We need the lower cover of a drone's nose. It keeps spray off the electronics and carries a camera and two lamps.

Datum: middle of the front frame casting; y is negative forward, z up. On the level aircraft these axes lean 9° nose-down.
- The upper cover's skin is laid out through (±57, -279), (±122, -212), (±192, -190) and (±233, -150) at z = -12, and leans inward as it rises. Its rim lies at z = 0, 0.5 to 1 mm inside that outline. Between y = -145 and -113 an ear, open below, stands out to x = ±255. Behind y = -102 the sides are cut away up to z = 46 for the frame and the arms.
- The casting's front edge is at y = -75, and its underside at z = -39, with M4 threads at (±120, -66).
- The upper cover has two bosses with 2.8 mm pilots at (±36, -250), facing down at z = 68.
- Camera, 110 g: hangs at (0, -156) near z = -41, with M3 threads 24 to each side and plugs of up to 14 mm at y = -156 and 11 at y = -171.
- Lamps, 40 g each: M8 studs at (±72, -222), near z = -20.

Sun, mist, washing, landings at 2 g. 20,000 a year.

Sun and spray point to ASA, and a faceted shell with this many openings to injection moulding. The skin is 2.5 mm thick. It should lie 0.3 mm inside the upper cover's, so that a small mismatch doesn't show as a step, but as drawn it stands out by about 0.7 mm at the front of the beak and 0.5 mm at the cheeks. Before the mould is made, its outline must follow the upper cover's section at z = 0, drawn in by 0.3 mm.

The skin ends at x = ±233, short of the upper cover's ears, and alone would leave a hole of about 20 x 25 mm under each, where spray gets in. A shelf 2.7 mm thick therefore runs out from the rim to x = ±255 at each side and closes it. It narrows outward as the ear does, so that it doesn't stand out.

At the rear a flat tongue runs under the casting and takes the two M4 screws. They sit at y = -66, but the beak ends more than 200 mm further forward. On the tongue alone it would sag, and the seam would open. Two wells therefore rise from the beak to the bosses at z = 68. Each has a 2.5 mm seat at its top for a tapping screw, and widens downward, so that a driver reaches in from below and the core draws out.

The floor has two levels, near z = -20 for the lamps and near -41 for the camera, with their holes moulded in. Behind the camera a hollow keel goes down to z = -72. Without drains, water that gets in would have no way out: the keel would hold about 170 mL, and on the two floors, which lean forward, it would stand up to 10 mm deep in the beak and 9 mm at the camera, where the plugs are. Each of the three therefore has a 5 mm drain hole at its lowest edge, at (0, -118) in the keel, (20, -259) in the beak and (40, -181) beside the camera. The back is cut open where the casting's channel enters.

The model, in CadQuery, still has the outline that stands out:

```python
"""Chin."""

from math import radians, tan
import cadquery as cq

DRAFT = 1
WALL = 2.5  # moulded covers
FORK_OUT = 39
FLANGE_EDGE = -75
COVER_HOLES = [(x, -66) for x in (-120, 120)]
NOSE_RIM = [(57, -279), (122, -212), (192, -190), (233, -150)]
LAMP_X, LAMP_Y, LAMP_Z = 72, -222, -20
CAMERA_Y, CHIN_Z = -156, -FORK_OUT - WALL
BEAK_SCREWS, BEAK_SEAT = [(x, -250) for x in (-36, 36)], 68  # wells in the chin meet bosses under the hood
VIDEO_Y = -15
EAR_SHELF = [(231, -145), (255, -142), (255, -117), (231, -113)]  # from within the rim out under the upper cover's ear
DRAINS = [(0, -118, -72), (20, -259, LAMP_Z), (40, -181, CHIN_Z)]  # at the lowest edges of the keel, the beak and the camera's floor
SIDES = (1, -1)


def pins(d, z0, z1, spots):
    return cq.Workplane(origin=(0, 0, z0)).pushPoints(spots).circle(d / 2).extrude(z1 - z0)


def cone(d, top, bottom, x, y):
    """A round of diameter d at the top, widening downwards by 2 degrees."""
    height = top - bottom
    return cq.Workplane(
        obj=cq.Solid.makeCone(d / 2 + height * tan(radians(2)), d / 2, height, cq.Vector(x, y, bottom), cq.Vector(0, 0, 1))
    )


def faceted(half, inset):
    """The convex body over these corners and their images at -x, drawn in by inset."""
    points = [cq.Vector(side * x, y, z) for x, y, z in half for side in SIDES]
    facets = {}
    for i, a in enumerate(points):
        for j in range(i + 1, len(points)):
            for c in points[j + 1:]:
                normal = (points[j] - a).cross(c - a)
                if normal.Length < 1e-6:
                    continue
                normal = normal.normalized()
                heights = [(p - a).dot(normal) for p in points]
                if max(heights) > 1e-6:
                    if min(heights) < -1e-6:
                        continue
                    normal = normal * -1
                corners = tuple(k for k, h in enumerate(heights) if abs(h) < 1e-6)
                facets[corners] = (a, normal)
    body = cq.Workplane().box(800, 800, 800)
    for corner, normal in facets.values():
        outside = cq.Workplane(cq.Plane(corner - normal * inset, normal=normal)).rect(3000, 3000).extrude(2000)
        body = body.cut(outside)
    return body


def chin_body(inset=0):
    beak, cheek, shoulder, corner = NOSE_RIM
    back = FLANGE_EDGE - 1

    def rim(spots):
        return [(x, y, -3) for x, y in spots] + [(x + 0.3, y - 0.3 * (y < back), 12) for x, y in spots]

    hull = rim([cheek, shoulder, corner, (233, -103), (200, back)]) + [(60, -186, CHIN_Z), (146, -120, CHIN_Z), (146, back - 1, CHIN_Z)]
    lip = rim([beak, (120, -213), (120, -170)]) + [(57, -264, LAMP_Z), (104, -214, LAMP_Z), (104, -171, LAMP_Z)]
    keel = [(150, -128, -30), (150, -84, -30), (72, -124, -72), (72, -90, -72)]
    return faceted(hull, inset + 0.3).union(faceted(lip, inset + 0.3)).union(faceted(keel, inset + 0.3))


def chin_opening():
    height = FORK_OUT + 1
    narrowing = 2 * height * tan(radians(3))
    return (
        cq.Workplane(origin=(0, FLANGE_EDGE + 11, 1))
        .rect(272, 38)
        .workplane(offset=-height)
        .rect(272 - narrowing, 38 - narrowing)
        .loft(ruled=True)
    )


def shelf_outline(z, inset=0):
    at = [cq.Vector(x, y, z) for x, y in EAR_SHELF]
    corners = []
    for before, here, after in zip(at[-1:] + at[:-1], at, at[1:] + at[:1]):
        a, b = (here - before).normalized(), (after - here).normalized()
        corners.append(here + cq.Vector(-a.y - b.y, a.x + b.x, 0) * (inset / (1 + a.dot(b))))
    outline = cq.Wire.makePolygon(corners, close=True)
    return outline.fillet2D(3 - inset, [v for v in outline.Vertices() if v.X > 250])


chin = chin_body().cut(chin_body(WALL))
chin = chin.cut(cq.Workplane(origin=(0, 0, -0.3)).rect(800, 800).extrude(100))
chin = chin.cut(chin_opening())

# tongue under the frame
tongue = (
    cq.Workplane(origin=(0, (FLANGE_EDGE - 6 - 56) / 2, CHIN_Z))
    .box(264, -56 - (FLANGE_EDGE - 6), WALL, centered=(True, True, False))
    .edges("|Z")
    .fillet(2)
)
chin = chin.union(tongue)
for d, spots in (
    (4.5, COVER_HOLES),
    (14, [(0, CAMERA_Y)]),
    (11, [(0, CAMERA_Y + VIDEO_Y)]),
    (3.4, [(x, CAMERA_Y) for x in (-24, 24)]),
):
    chin = chin.cut(pins(d, CHIN_Z, 1 - FORK_OUT, spots))

chin = chin.cut(pins(8.5, LAMP_Z - 1, LAMP_Z + 4, [(side * LAMP_X, LAMP_Y) for side in SIDES]))
shelf = cq.Workplane(
    obj=cq.Solid.makeLoft([shelf_outline(-0.3), shelf_outline(-3, 2.7 * tan(radians(DRAFT)))], True)
)
chin = chin.union(shelf).union(shelf.mirror("YZ"))

for x, y, z in DRAINS:
    chin = chin.cut(pins(5, z - 1, z + 4, [(x, y)]))

for x, y in BEAK_SCREWS:
    chin = chin.union(cone(13.5, BEAK_SEAT, LAMP_Z + 1, x, y))
for x, y in BEAK_SCREWS:
    chin = chin.cut(cone(9.4, BEAK_SEAT - WALL, LAMP_Z - 1, x, y))
chin = chin.cut(pins(3.9, BEAK_SEAT - WALL, BEAK_SEAT, BEAK_SCREWS))

result = chin
```
